- Upper half of a clamp that carries an antenna on a drone's arm and covers the hole where it meets its lead.
- Datum: axis of the 30 mm arm tube, at a 6.2 mm hole through which the antenna's stem enters the tube.
- Antenna, up to 18 g, or a blanking plug: M6 stud, up to 7 mm long, upright over the hole.
- The antenna is 38 mm wide and rises 3 mm above its seat; its rim hangs 4.5 mm below the seat. Under the stud a 4 mm stem ends in a socket, which meets the lead inside the tube, 12.5 mm above the axis.
- Lower half: meets this one at the tube's axis; four 2.9 mm tapping screws come up through it at (±35, ±20.5), with 9.5 mm of thread above it.
- The motor pod begins 48 mm from the datum along the tube.
- Propeller blades pass 48 mm above the tube's axis.
- Radio signals must pass. The carbon mustn't be drilled further.
- Vibration, chemical mist, rinsing. 16,000 a year.

The part must let radio through, grip a tube and hold threads, so it is moulded in glass-filled nylon. Metal would screen the antenna.

It is a hollow cap, 94 × 52 mm, which ends 1 mm short of the pod. The sides and roof are 2 mm thick. Only the end walls touch the tube, each with a half-round seat of 30 mm. The antenna's stem crosses the space between them and enters the tube's hole with 1.1 mm all round; the lead stays in the tube.

The joint face stands 0.2 mm off the tube's axis, so the screws pull the seats on to the tube before the halves meet. Four 7.4 mm posts take the screws in 2.4 mm cored holes.

Over the middle a boss adds 5 mm to the roof, so the M6 thread is 7 mm long. It also holds the antenna's rim 0.5 mm off the roof. Its top is 32 mm above the axis, at least 16 mm under the blades; the antenna on it reaches 35 mm, which leaves at least 13 mm.

The model, in build123d:

```python
"""Antenna hood."""

from math import radians, tan
from build123d import *

SIDES = (-1, 1)
DRAFT = 1
CLAMP_GAP = 0.2  # each half of a split clamp stands this far off the middle
TUBE_D = 30
HOOD_LONG = 94
HOOD_HALF = 26
HOOD_TOP = 27
HOOD_WALL = 2
HOOD_SCREWS = [(a * 35, b * 20.5) for a in SIDES for b in SIDES]
HOOD_BOSS = 5
ANTENNA_THREAD = 6


def slope(angle):
    return tan(radians(angle))


def outline(corners, plane=Plane.XY):
    """A polygon on a plane; a third number rounds that corner."""
    with BuildSketch() as flat:
        turn = sum(a[0] * b[1] - b[0] * a[1] for a, b in zip(corners, [*corners[1:], corners[0]]))
        Polygon(*[c[:2] for c in (corners if turn > 0 else corners[::-1])], align=None)
        for x, y, radius in (c for c in corners if len(c) == 3):
            fillet(flat.vertices().sort_by_distance((x, y, 0))[0], radius)
    return plane * flat.sketch


def panel(x0, x1, y0, y1, radius=0, plane=Plane.XY):
    """A rectangle between limits, with round corners."""
    return outline([(x, y, radius) if radius else (x, y) for x, y in ((x0, y0), (x1, y0), (x1, y1), (x0, y1))], plane)


def level(z):
    return Plane.XY.offset(z)


def boss(d, start, long, way=(0, 0, 1), draft=0, mode=Mode.ADD):
    """A round boss, d across at its start, that narrows by its draft; a negative length runs against the way."""
    plane = Plane(start, z_dir=Vector(way) * long)
    end = d / 2 - abs(long) * slope(draft)
    add(Solid.make_cone(d / 2, end, abs(long), plane) if draft else Solid.make_cylinder(d / 2, abs(long), plane), mode=mode)


def bore(d, start, long, way=(0, 0, 1), draft=0):
    boss(d, start, long, way, draft, Mode.SUBTRACT)


def tapped(d, pitch, z, long, moulded):
    """A thread on the z axis: as moulded, a cored hole that the tap drill cleans up."""
    bore(d - pitch - 0.5 if moulded else d, (0, 0, z), long, draft=DRAFT * moulded)


ALONG_X = (1, 0, 0)


def hood_body(high, inset=0):
    x, y = HOOD_LONG / 2 - 1.5 * inset, HOOD_HALF - inset
    with BuildPart() as part:
        extrude(panel(-x, x, -y, y, 9 - inset, level(CLAMP_GAP)), high - inset - CLAMP_GAP, taper=2)
        fillet(part.edges().group_by(Axis.Z)[-1], 7 - inset)
    return part.part


moulded = False

with BuildPart() as part:
    add(hood_body(HOOD_TOP))
    add(hood_body(HOOD_TOP, HOOD_WALL), mode=Mode.SUBTRACT)
    for x, y in HOOD_SCREWS:
        boss(7.4, (x, y, CLAMP_GAP), HOOD_TOP, draft=-0.6)
        bore(2.4, (x, y, CLAMP_GAP), 22, draft=0.5)
    add(hood_body(HOOD_TOP), mode=Mode.INTERSECT)
    boss(14, (0, 0, HOOD_TOP), HOOD_BOSS, draft=8)
    tapped(ANTENNA_THREAD, 1, HOOD_TOP + HOOD_BOSS, -8, moulded)
    bore(TUBE_D, (-HOOD_LONG, 0, 0), 2 * HOOD_LONG, ALONG_X)

result = part.part
```
